At a robot's hip and knee, a screw drive pulls on a lever made of two cheeks, whose inner faces are 56 mm apart. A ground pin, 14.98 mm in diameter, crosses both cheeks and carries the drive's rod end in the middle. The rod end's ball is 16 mm wide, and its end faces are 19 mm across. One sleeve on each side keeps the ball centred. The pin's M12 thread draws the cheeks together onto this stack, so the sleeves also take the clamping force. Four levers per robot and 50 robots a year make 400 sleeves.

Half of what the ball leaves free is (56 − 16) / 2 = 20 mm, and that is the sleeve's length. It decides where the rod end sits, so both ends are faced square on the lathe.

The bore is 15.1 mm, which slides over the pin without tools. The outside is 20 mm, just larger than the ball's 19 mm face, so that face is supported out to its edge. With 0.3 mm broken off the edges, the contact ring runs from 15.7 to 19 mm and measures 90 mm². Every 10 kN of clamping force puts 111 MPa on it. An M12 thread tightened as hard as a class 8.8 screw gives about 40 kN, or 444 MPa, close to the 500 MPa or so at which 7075-T6 yields. So the pin is tightened to 48 N m and no more, which gives about 48 / (0.2 × 0.012) = 20,000 N and 222 MPa. 7075 bears that easily and weighs a third of steel. A plain turned ring needs nothing more.

CAD program (build123d, mm):

```python
"""Lever sleeve."""

import math
from dataclasses import dataclass
from build123d import *

CENTRE = [(0, 0)]
ADD = Mode.ADD


def spot(axis, at, point):
    k = "xyz".index(axis)
    return Vector(*point[:k], at, *point[k:2])


def along(axis, length=1):
    return Vector(*(length * (axis == a) for a in "xyz"))


def closed(bends):
    """A face from (start, middle, end) of each bend, joined by straight lines."""
    with BuildSketch() as sketch:
        with BuildLine():
            for (start, middle, end), following in zip(bends, bends[1:] + bends[:1]):
                if (start - end).length > 1e-6:
                    ThreePointArc(start, middle, end)
                if (end - following[0]).length > 1e-6:
                    Line(end, following[0])
        make_face()
    return sketch.sketch


def rounded(corners):
    """A polygon of corners (u, v), or (u, v, radius) where they are rounded."""
    bends = []
    for before, corner, after in zip(corners[-1:] + corners[:-1], corners, corners[1:] + corners[:1]):
        point, radius = Vector(*corner[:2]), corner[2] if len(corner) > 2 else 0
        back, on = (Vector(*before[:2]) - point).normalized(), (Vector(*after[:2]) - point).normalized()
        half = math.radians(back.get_angle(on)) / 2
        reach = radius / math.tan(half)
        bends.append((point + back * reach, point + (back + on).normalized() * (radius / math.sin(half) - radius) if radius else point, point + on * reach))
    return closed(bends)


def turned(profile, axis="z", at=0, points=CENTRE, way=1, mode=ADD):
    """Revolves a half section of (radius, height) about the axis through each point."""
    solid = Solid.revolve(rounded(profile).face().moved(Location(Plane.XZ)), 360, Axis.Z)
    add([solid.moved(Location(Plane(spot(axis, at, p), z_dir=along(axis, way)))) for p in points], mode=mode)


def ring(inner, outer, top, bottom, lead=0):
    """The half section of a ring between two diameters, with its edges broken."""
    a, b = inner / 2, outer / 2
    if not lead:
        return [(a, bottom), (b, bottom), (b, top), (a, top)]
    return [(a + lead, bottom), (b - lead, bottom), (b, bottom + lead), (b, top - lead), (b - lead, top), (a + lead, top), (a, top - lead), (a, bottom + lead)]


@dataclass(frozen=True)
class RodEnd:
    bore: float
    ball: float
    width: float
    collar: float
    eye: tuple  # diameter, width
    neck: float  # from the ball's centre to the face that the jam nut bears on
    stud: tuple  # thread, and its length beyond that face


ROD_END = {"L": RodEnd(15, 23, 16, 19, (33, 12), 25, (12, 16)), "M": RodEnd(8, 18, 16.2, 11, (24, 7), 16, (6, 10)), "S": RodEnd(4, 8.4, 8.2, 5.4, (11, 2.6), 8.5, (3, 6))}
CHEEK = (28, 43)  # inside and outside of the hip yoke and of the shin's head
PIN = 15
outer = CHEEK[0]

with BuildPart() as sleeve:
    turned(ring(PIN + 0.1, 20, outer, ROD_END["L"].width / 2, 0.3))

result = sleeve.part
```
